Needed: 100,000 a year, two for each camera-shaped quadcopter. The button passes a finger's push through the top wall to a switch on the circuit board below.

Heights are from the top of the switch's stem, on the button's axis:
- The wall's underside is at 1.45 mm and its outside at 2.55 mm, with a round hole of 8.6 mm. Both slope by 0.5° of draft, so over the flange the underside comes down to 1.4 mm.
- The switch stem is 3.5 mm across, works at 1.6 N and travels 0.25 mm. The switch body's top is 3.5 mm down.
- A rib of the rear panel stands beside the button, from 0.55 mm below the stem's top to 1.4 mm above it. Its nearest corner is 5.28 mm from the axis.
- The button goes in from inside, before the board, and must not fall out.
- It must stand at least 1 mm proud, and must never hold the switch down, whatever the tolerances.

The danger here is a button that presses its switch all the time, so I set the heights first. The flange's top lies at 1.1 mm, which leaves 0.3 mm free under the wall where it is lowest. The button simply rests on the switch through a central pip 2 mm across, and the flange's underside stays 0.1 mm above the pip's end.

The cap is 8.3 mm across in the 8.6 mm hole, a clearance of 0.15 mm all round. The flange is 10.1 mm, so it still overlaps the hole's edge when the button sits to one side. The top is at 4.2 mm, 1.65 mm proud of the wall, with its edge rounded for the finger.

It is moulded in ABS and hollowed from below to walls of about 1.1 mm, so that the visible top sinks less. The gate is on the flange's edge, out of sight. A plain round edge would have no room for the gate's stub: the panel's rib clears it by 0.23 mm, and by only 0.08 mm when the button sits to one side. The button can turn, so a stub could catch on the rib and hold the switch down. The gate therefore stands on a flat 0.4 mm deep, and its stub is trimmed to 0.3 mm at most, which keeps it within the 10.1 mm circle. At the flat the flange still overlaps the hole's edge by 0.2 mm when the button sits to one side.

The part in CadQuery (millimetres):

```python
"""Button. z = 0 is the pip that rests on the switch."""

import cadquery as cq

WALL = 1.1
HEIGHT = 65
BUTTON_D = 8.3
BUTTON_TOP = 66.6
BUTTON_FLANGE_D, BUTTON_RIM, BUTTON_FREE = 10.1, 0.1, 0.4  # the flange stands free of the top wall, so that no switch is held down
GATE_FLAT = 0.4  # depth of the flat on the flange's edge, which keeps the gate's stub within the flange's circle, clear of the rear panel's rib
FLIGHT_BOARD = (42.4, 24, 1.0)
BOARD_Z = 54.4
BOARD_TOP = BOARD_Z + FLIGHT_BOARD[2]
SWITCH_H = 7

BUTTON_FOOT = BOARD_TOP + SWITCH_H
BUTTON_FLANGE = HEIGHT - WALL - BUTTON_FREE - BUTTON_FOOT

r, top = BUTTON_D / 2, BUTTON_TOP - BUTTON_FOOT
button = (
    cq.Workplane("XZ")
    .polyline([
        (0, top), (r - 0.04, top), (r, BUTTON_FLANGE), (BUTTON_FLANGE_D / 2, BUTTON_FLANGE), (BUTTON_FLANGE_D / 2, BUTTON_RIM), (r - 1.05, BUTTON_RIM),
        (r - 1.1, top - WALL), (1.05, top - WALL), (1, 0), (0, 0),
    ])
    .close()
    .revolve(360, (0, 0), (0, 1))
    .faces(">Z").edges().fillet(0.7)
)

# the gate's flat
flat = (
    cq.Workplane("XY", origin=(BUTTON_FLANGE_D / 2 - GATE_FLAT, 0, 0))
    .box(1, BUTTON_FLANGE_D, 2 * top, centered=(False, True, True))
)

result = button.cut(flat)
```
